First gear of a small servo, on the motor's own shaft. We use 80,000 a year.

The shaft is 1.5 mm in diameter, with a knurled end that ends 2.4 mm above the motor's boss; take the boss's face as zero. The mating plastic wheel has 59 teeth of module 0.3, 20°, profile shift -0.3, and lies from 0.1 to 1.8 mm. Its axis is 10.35 mm from the motor's. Another gear turns overhead at 4.5 mm.

This stage must reduce 5.9 to 1. The motor runs up to 12,500 rpm and reverses often. Its driver limits it to 3.3 mN m, though a stall could reach 4.4. The gear mustn't slip on the shaft, and there is no room for a screw or key. It runs in grease inside a closed case.

The ratio asks for 10 teeth. So few would have weak, undercut roots, so the profile is shifted by +0.3, which thickens them. The wheel's opposite shift keeps the 10.35 mm centre distance.

At module 0.3 the root circle is only 2.43 mm across. The bore is 1.45 mm, and the shaft's knurl cuts into it and holds without a key. That leaves 0.49 mm of wall, so I want a metal that stretches a little and machines cleanly: C360 brass.

The tooth load is small, 3.3 / 1.5 = 2.2 N. Blanks are turned, drilled and parted off from bar, then hobbed on their bore, so the teeth run true to the shaft. At 2.3 mm long the pinion covers the wheel's whole width and ends flush with the shaft.

The model, in build123d:

```python
"""Motor pinion, at its height in the servo: the face of the motor's boss lies at z = 4.2."""

import math
from build123d import *

P = 10  # the bore is cut up to this height, well past the pinion's end
STAGES = (0.3, 10, 59), (0.4, 10, 50), (0.4, 16, 44), (0.5, 10, 38)  # module, pinion, wheel
SHIFT, ADDENDUM, BACKLASH, ROOT_ROUND = 0.3, 0.9, 0.1, 0.35  # in modules
PINION_LEVELS, PINION_BORE = (4.3, 6.6), 1.45  # the knurl of the motor's shaft cuts into that bore
Z = Vector(0, 0, 1)
SIDES = 1, -1


def disc(diameter, *places):
    with BuildSketch() as outline:
        with Locations(*places or [(0, 0)]):
            Circle(diameter / 2)
    return outline.sketch


def prism(outline, start, end, draft=0, on=Plane.XY):
    """The outline, drawn out from one height over a plane to another; with draft it narrows on its way."""
    height, solids = end - start, []
    for face in outline.faces():
        solid = Solid.extrude_taper(face if face.normal_at().Z > 0 else -face, Z * abs(height), draft) if draft else Solid.extrude(face, Z * height)
        solids.append(solid if solid.center().Z * height > 0 else solid.mirror(Plane.XY))
    return Compound([on.location * Pos(0, 0, start) * solid for solid in solids])


def rise(*sizes, **options):
    add(prism(*sizes, **options))


def sink(*sizes, **options):
    add(prism(*sizes, **options), mode=Mode.SUBTRACT)


def teeth(stage, wheel, angle):
    """The outline of a stage's wheel or pinion, 20 degrees, with a tooth at that angle.
    Each flank is an arc through three points of the involute, and the roots are fully round."""
    module, count, shift = STAGES[stage][0], STAGES[stage][1 + wheel], -SHIFT if wheel else SHIFT
    pitch, pressure = module * count / 2, math.radians(20)
    base, tip, root = pitch * math.cos(pressure), pitch + module * (ADDENDUM + shift), pitch - module * (1.25 - shift)
    involute = lambda a: math.tan(a) - a
    half = lambda r: (math.pi / 2 + 2 * shift * math.tan(pressure) - BACKLASH) / count + involute(pressure) - involute(math.acos(min(base / r, 1)))
    at = lambda k, r, s: Vector(r, 0).rotate(Axis.Z, angle + 360 * k / count + s * math.degrees(half(r)))
    foot, edges = root + ROOT_ROUND * module, []
    start = base if base > foot + 0.1 * module else foot
    for k in range(count):
        edges += [Edge.make_three_point_arc(at(k, start, s), at(k, (start + tip) / 2, s), at(k, tip, s)) for s in SIDES]
        edges += [Edge.make_line(at(k, foot, s), at(k, start, s)) for s in SIDES if foot < start]
        edges += [Edge.make_line(at(k, tip, -1), at(k, tip, 1)), Edge.make_three_point_arc(at(k, foot, 1), at(k + 0.5, root, 0), at(k + 1, foot, -1))]
    return Face(Wire(edges))


with BuildPart() as part:
    rise(teeth(0, False, 0), *PINION_LEVELS)
    sink(disc(PINION_BORE), 0, P)

result = part.part
```
